This tall door closes the cable compartment of an indoor switchboard and carries its power monitor. Measure from the door's lower left corner, seen from the front.

- Room in the front: the left neighbour ends at -4 mm, the section's side is at 400 mm and the header above begins at 2,065 mm. Keep seams of 4, 10 and 2 mm to them.
- Face 22 mm in front of the frame; the door must not touch the frame.
- Three hinges on the right at 235, 1,035 and 1,835 mm height. The pins are 7 mm in from the edge and 7 mm behind the face. Knuckles of 10 mm diameter are welded on.
- Three quarter-turn locks, M22 with flats 20 mm apart, 39 mm from the left edge at 270, 1,035 and 1,800 mm.
- Monitor: cut-out 222 × 152 mm, bezel 246 × 176 mm, 1.4 kg, centred at 200 / 1,625 mm.
- IP30; opens 90°. 400 a year.

A flat sheet over 2 m high would bow between its locks, so the door is a pan: 2 mm DC01, 390 × 2,063 mm, with 20 mm flanges all round. The long flanges stiffen it over the 765 mm between locks. They end 2 mm short of the frame, which lets the door shut and keeps the gap below the 2.5 mm probe.

The side flanges lap over the ends of the upper and lower ones. The bends alone would leave a notch of 4 × 4 mm in the face at each corner, where the flanges' bent ends stand 2.8 mm apart on the diagonal, and a slanted 2.5 mm probe would get in. That would miss IP30, so all four notches are welded shut and ground flush before coating. The only gap left there is the 0.4 mm where the flanges lap. On the hinge side, the corner between face and flange holds the 10 mm knuckles at the right distance from both.

The monitor's cut-out leaves 89 mm of sheet on the left and 79 mm on the right, and the bezel covers its edge by 12 mm. The three lock holes are 22.5 mm across with flats at 20.2 mm, which keep the locks from turning.

Laser and press brake make it without dies of its own. Powder coat follows.

CAD program (FreeCAD, mm):

```python
"""Cable door.

x runs from the section's left side and y up from the floor, so the door's lower left corner lies at x = 600, y = 65.
The face is z = 0 and the flanges point to -z.
"""

import FreeCAD as App
import Part
from FreeCAD import Vector

WIDTH = 1000
HEIGHT = 2200
SHEET = 2
DOOR_DEPTH = 20
SEAM = 4
DOOR_EDGE, COLUMN_SEAM = 10, 598
DOOR_FOOT = 63
HEADER_H = 70
HEADER_Z = HEIGHT - HEADER_H
CABLE_LOCK_X = 639
CABLE_LOCKS = (335, 1100, 1865)
LOCK_D = 22
LOCK_FLATS = 20
DISPLAY_CUT = (222, 152)
DISPLAY_AT = (800, 1690)


def block(x0, y0, z0, x1, y1, z1):
    """A box between two corners."""
    return Part.makeBox(x1 - x0, y1 - y0, z1 - z0, Vector(x0, y0, z0))


def window(x, y, width, height, depth=30):
    """A cutter through the sheet with its middle at x, y."""
    return block(x - width / 2, y - height / 2, -depth, x + width / 2, y + height / 2, depth)


def rounded(x0, y0, z0, x1, y1, z1, radius):
    """A box between two corners, with its four upper edges round."""
    box = block(x0, y0, z0, x1, y1, z1)
    return box.makeFillet(radius, [edge for edge in box.Edges if edge.BoundBox.ZMin > (z0 + z1) / 2])


def pan(x0, y0, x1, y1, t, height):
    """A sheet of these outside sizes, bent down to the given height on each edge; the inside radius is t.

    The notches that the bends leave at the corners are welded shut and ground flush.
    """
    outside = rounded(x0, y0, -height, x1, y1, 0, 2 * t)
    return outside.cut(rounded(x0 + t, y0 + t, -height - t, x1 - t, y1 - t, -t, t))


def closed_pan(x0, y0, x1, y1, depth):
    """A pan whose side flanges lap over the ends of the other two."""
    parts = [pan(x0, y0, x1, y1, SHEET, 2.5 * SHEET)]  # the bends; the flanges' legs follow
    for x in (x0, x1 - SHEET):
        parts.append(block(x, y0, -depth, x + SHEET, y1, -2.5 * SHEET))
    for y in (y0, y1 - SHEET):
        parts.append(block(x0 + SHEET + 0.4, y, -depth, x1 - SHEET - 0.4, y + SHEET, -2.5 * SHEET))
    return parts[0].multiFuse(parts[1:]).removeSplitter()


def door_leaf(x0, x1, z0, z1, locks):
    """The pan between two seams, with a flatted hole for each lock."""
    leaf = closed_pan(x0, z0 + SEAM / 2, x1, z1 - SEAM / 2, DOOR_DEPTH)
    for x, y in locks:
        hole = Part.makeCylinder(LOCK_D / 2 + 0.25, 3 * SHEET, Vector(x, y, -2 * SHEET))
        leaf = leaf.cut(hole.common(window(x, y, LOCK_FLATS + 0.2, LOCK_FLATS + 0.2)))
    return leaf


door = door_leaf(COLUMN_SEAM + SEAM / 2, WIDTH - DOOR_EDGE, DOOR_FOOT, HEADER_Z, [(CABLE_LOCK_X, z) for z in CABLE_LOCKS])
door = door.cut(window(*DISPLAY_AT, *DISPLAY_CUT))

result = door.removeSplitter()
Part.show(result)
```
